By turning this part by hand, the user clamps or frees a vise on its swivel base. It runs on an M12 bolt whose tip stands 12.5 mm above the seat, a flat 20 mm in diameter round a 13 mm hole, and it is turned by a sliding crossbar of 8 mm diameter with 10 mm ends, pushed with 100 N at 75 mm from the bolt's axis. The vise's upright side wall is 15.5 mm from that axis and fingers must fit under the bar; the place is damp and gritty, and two per vise make 8,000 a year.

A hand on the crossbar gives 7.5 N m, which pulls the bolt with about 3.1 kN. A plain round nut of 19 mm diameter fits the 20 mm seat and bears on it at about 26 MPa. It also stands 6 mm clear of the side wall.

The M12 thread is 18 mm deep, more than the bolt's 12.5 mm, so the nut can close fully without bottoming. The cross hole is 8.3 mm and sits 23 mm up, just above the end of the thread. There the undersides of the bar's ends are 18 mm above the seat, which leaves room for fingers. The tap drill runs on into the cross hole. Nearly 5 mm of steel remain above it, for a total height of 32 mm.

The work is turning, tapping and one drilled hole, so I use free-cutting steel bar, 11SMnPb30, with zinc plating against damp.

CAD program (CadQuery, mm):

```python
"""Lock nut."""

from math import radians, tan
import cadquery as cq

BOLT_D = 12
LOCK_D, LOCK_H, BAR_AT = 19, 32, 23
LOCK_CORE, LOCK_TAP, LOCK_DRILL = 10.2, 18, 21  # M12
BAR_HOLE = 8.3
POINT = tan(radians(20))


def turned(*corners):
    """A solid about z, from the (radius, z) corners of its profile."""
    return cq.Workplane("XZ").polyline(corners).close().revolve(360, (0, 0, 0), (0, 1, 0))


def tapped(d, core, thread, depth):
    """A blind tapped hole above z = 0, with the drill's point."""
    return turned((0, 0), (d / 2, 0), (d / 2, thread), (core / 2, thread), (core / 2, depth), (0, depth + core / 2 * POINT))


r = LOCK_D / 2
nut = turned((0, 0), (r - 0.5, 0), (r, 0.5), (r, LOCK_H - 1), (r - 1, LOCK_H), (0, LOCK_H))
nut = nut.cut(tapped(BOLT_D, LOCK_CORE, LOCK_TAP, LOCK_DRILL))
bar_hole = cq.Workplane("XZ", origin=(0, 0, BAR_AT)).circle(BAR_HOLE / 2).extrude(LOCK_D, both=True)

result = nut.cut(bar_hole)
```
